Design the left half of the guard that hides a robot's pedestal. Datum: the waist axis, and the top of the flat ring (radius 155 to 174) that this half stands on.

Above it turns a turret 320 mm across, with its underside at height 115. Inside, the corners of a stop block reach radius 153.8. The right half meets this one at the front, on the centre plane. At the rear is a connector box: its left side lies 68 mm from the centre plane and ends 169 mm behind the axis, and has an M4 thread 154 mm behind the axis at height 95.

A grease plug, M8, must be reached from outside at height 27, in the direction 30° forward of straight left.

It carries no load beyond a knock from a boot. Hands will touch its edges. 300 a year.

Thin sheet is enough for a guard without load: 2 mm DC01, laser-cut flat, then rolled and bent. At this volume that needs no special tool.

The outside radius is 159 mm, 1 mm within the turret's. The inside, at 157, clears the stop block by 3.2 mm. A height of 112 mm leaves about 3 mm under the turret.

At the rear the shell bends, with an inner radius of one thickness, into a straight tab. The tab lies flat on the side of the box, with a 4.5 mm hole for its screw. The front edge stops 0.3 mm short of the centre plane, so the halves don't fight each other.

An 11 mm hole lets the grease plug out. The lower edge is welded to the ring, and the exposed edges are broken 0.3 mm by brushing the blank before it is rolled.

The part in build123d (millimetres):

```python
"""Left skirt."""

import math
from typing import NamedTuple
from build123d import *

THREADS = {3: (0.5, 5.5, 2.5, 3.4, 6.5), 4: (0.7, 7, 3, 4.5, 8), 5: (0.8, 8.5, 4, 5.5, 9.5), 6: (1, 10, 5, 6.6, 11),
           8: (1.25, 13, 6, 9, 14), 10: (1.5, 16, 8, 11, 18), 12: (1.75, 18, 10, 13.5, 20)}
WASHERS = {6: (6.4, 12, 1.6), 8: (8.4, 16, 1.6)}  # ISO 7089: bore, outside, thickness


class Bolts(NamedTuple):
    """A set of screws, given on the joint face. grip: from that face up to the seats of their heads or washers; sunk: depth of their counterbores."""
    size: int
    length: int
    spots: list
    grip: float
    sunk: float = 0
    kind: str = "ISO4762"
    washer: bool = False

    @property
    def counterbore(self):
        return WASHERS[self.size][1] + 0.5 if self.washer else THREADS[self.size][4] + (self.kind == "ISO7380")

    @property
    def thread(self):
        return self.length - self.grip + 2 * THREADS[self.size][0]

    @property
    def drilled(self):
        return self.thread + 3 * THREADS[self.size][0]


def polar(r, angle):
    return r * math.cos(math.radians(angle)), r * math.sin(math.radians(angle))


def radial(at, r, z, angle):
    """The face of a rim about the z axis of `at`, at that radius, height and angle."""
    return Plane(at.from_local_coords((*polar(r, angle), z)), x_dir=at.z_dir, z_dir=at.from_local_coords((*polar(1, angle), 0)) - at.origin)


EDGE_BREAK = 0.3  # on the cut edges that a hand meets; the rims of the holes, which the brush breaks too, are drawn sharp
PORT_ACCESS = 11
PLATE_T = 19
DRAIN_Z = 48
DRAIN_ANGLE = 150
BOX_W = 136
SKIRT_R = 159
SKIRT_T = 2
SKIRT_TOP = 133
SKIRT_TAB = 161
SKIRT_SEAM = 0.3
TAB_BOLTS = Bolts(4, 8, [(0, 0)], SKIRT_T, kind="ISO7380")
TAB_Y, TAB_Z = -154, 116
UP = (Align.CENTER, Align.CENTER, Align.MIN)


def rod(d, start, end, at=Plane.XY, spots=((0, 0),), mode=Mode.ADD):
    with Locations(*(at.location * Pos(x, y, min(start, end)) for x, y in spots)):
        Cylinder(d / 2, abs(end - start), align=UP, mode=mode)


def drill(at, spots, d, depth):
    rod(d, -depth, 0, at, spots, Mode.SUBTRACT)


def clear(bolts, at):
    """The clearance holes and counterbores for a set of screws, over the joint face `at`."""
    rod(THREADS[bolts.size][3], 0, bolts.grip, at, bolts.spots, Mode.SUBTRACT)
    if bolts.sunk:
        rod(bolts.counterbore, bolts.grip, bolts.grip + bolts.sunk, at, bolts.spots, Mode.SUBTRACT)


SKIRT_H = SKIRT_TOP - PLATE_T - SKIRT_T
SKIRT_KNEE = (BOX_W / 2 + 2 * SKIRT_T, -math.sqrt((SKIRT_R + SKIRT_T) ** 2 - (BOX_W / 2 + 2 * SKIRT_T) ** 2))
side = -1

x, y = SKIRT_KNEE
knee = math.degrees(math.atan2(y, x))
seam = 90 - math.degrees(SKIRT_SEAM / SKIRT_R)
with BuildPart() as skirt:
    with BuildSketch():
        with BuildLine():
            for r, bend in ((SKIRT_R, SKIRT_T), (SKIRT_R - SKIRT_T, 2 * SKIRT_T)):
                ThreePointArc(polar(r, seam), (r, 0), polar(r, knee))
                RadiusArc(polar(r, knee), (x - bend, y), -bend)
                Line((x - bend, y), (x - bend, -SKIRT_TAB))
            Line(polar(SKIRT_R, seam), polar(SKIRT_R - SKIRT_T, seam))
            Line((x - SKIRT_T, -SKIRT_TAB), (x - 2 * SKIRT_T, -SKIRT_TAB))
        make_face()
    extrude(amount=SKIRT_H, dir=(0, 0, 1))
    ends = skirt.edges().filter_by(Axis.Z).sort_by(Axis.Y)
    chamfer(ends[:2] + ends[-2:] + skirt.edges().group_by(Axis.Z)[-1].filter_by(lambda e: e.length > 1.2 * SKIRT_T or e.geom_type != GeomType.LINE), EDGE_BREAK)
    clear(TAB_BOLTS, Plane((BOX_W / 2, TAB_Y, TAB_Z - PLATE_T - SKIRT_T), z_dir=(1, 0, 0)))
    if side < 0:
        drill(radial(Plane.XY, SKIRT_R, DRAIN_Z - PLATE_T - SKIRT_T, 180 - DRAIN_ANGLE), [(0, 0)], PORT_ACCESS, 2 * SKIRT_T)
        mirror(about=Plane.YZ, mode=Mode.REPLACE)

result = skirt.part
```
